In a small air-driven actuator a flat vane swings through 90° in a round chamber, 32 mm across and 12 long, and this greased seal stops air at 3 to 6.5 bar from passing its tip and both ends, at up to about 0.7 m/s. It lies in a U-shaped groove 2.5 mm wide, whose floors stand 1.85 from the bore and from each end wall and whose two feet end 5.05 from the axis. It goes into the bore past a 0.2 mm lead-in, drag must stay low, and 1,000 are used a year.

Three sides have to seal without a gap at the corners, so one moulded U of nitrile rubber replaces separate strips. Its section is 2.1 mm high in 1.85 of space, a squeeze of 12 %, and 2.2 wide in the 2.5 groove, which leaves the rubber somewhere to go.

Bevels of 0.8 leave a running land only 0.6 wide, to limit drag. The steel tool parts at the edge of that land, so no flash lies on it.

At its free size the U is 12.3 long and 11.35 high. Its inside is 8.1 against 8.3 across the groove floors, so it grips the vane by 0.1 a side and stays put while the shaft is slid in. The feet are 0.15 too long and press on the groove's ends, where air would otherwise slip under. The two outer corners are cut by 0.25 to lead the seal into the bore.

CAD program (FreeCAD, mm):

```python
"""Vane seal. A U at its free size, lying flat: x along the shaft, its feet on y = 0."""

import FreeCAD as App
import Part
from FreeCAD import Vector

BORE_D, HUB_D, CHAMBER_L = 32, 10, 12
GLAND_DEPTH = 1.85
GLAND_FOOT = HUB_D / 2 + 0.05  # where the vane's groove ends, just clear of the hub
SEAL_H, SEAL_W, SEAL_BEVEL = 2.1, 2.2, 0.8
SQUEEZE = SEAL_H - GLAND_DEPTH  # 12 %
SEAL_CORNER = 0.25  # leads the seal into the bore; squeezed, it still fills the chamber's corner
SEAL_GRIP, FOOT_PRESS = 0.1, 0.15  # the seal is stretched into its groove by the first a side; its feet are pressed on the groove's ends by the second
SEAL_LONG = CHAMBER_L + 2 * (SQUEEZE - SEAL_GRIP)
VANE_SEAL_HIGH = BORE_D / 2 - GLAND_FOOT + SQUEEZE + FOOT_PRESS

seal = Part.makeBox(SEAL_LONG, VANE_SEAL_HIGH, SEAL_W, Vector(-SEAL_LONG / 2, 0, -SEAL_W / 2))
seal = seal.cut(Part.makeBox(SEAL_LONG - 2 * SEAL_H, VANE_SEAL_HIGH - SEAL_H, SEAL_W,
                             Vector(-SEAL_LONG / 2 + SEAL_H, 0, -SEAL_W / 2)))

# all the long edges, but not those of the feet
edges = [e for e in seal.Edges if e.BoundBox.ZLength < 0.01 and e.CenterOfMass.y > SEAL_H]
seal = seal.makeChamfer(SEAL_BEVEL, edges)

for x in (-SEAL_LONG / 2, SEAL_LONG / 2):
    corner = Part.makePolygon([
        Vector(x + SEAL_CORNER, VANE_SEAL_HIGH, -SEAL_W),
        Vector(x, VANE_SEAL_HIGH + SEAL_CORNER, -SEAL_W),
        Vector(x - SEAL_CORNER, VANE_SEAL_HIGH, -SEAL_W),
        Vector(x, VANE_SEAL_HIGH - SEAL_CORNER, -SEAL_W),
        Vector(x + SEAL_CORNER, VANE_SEAL_HIGH, -SEAL_W),
    ])
    seal = seal.cut(Part.Face(corner).extrude(Vector(0, 0, 2 * SEAL_W)))

result = seal
Part.show(result)
```
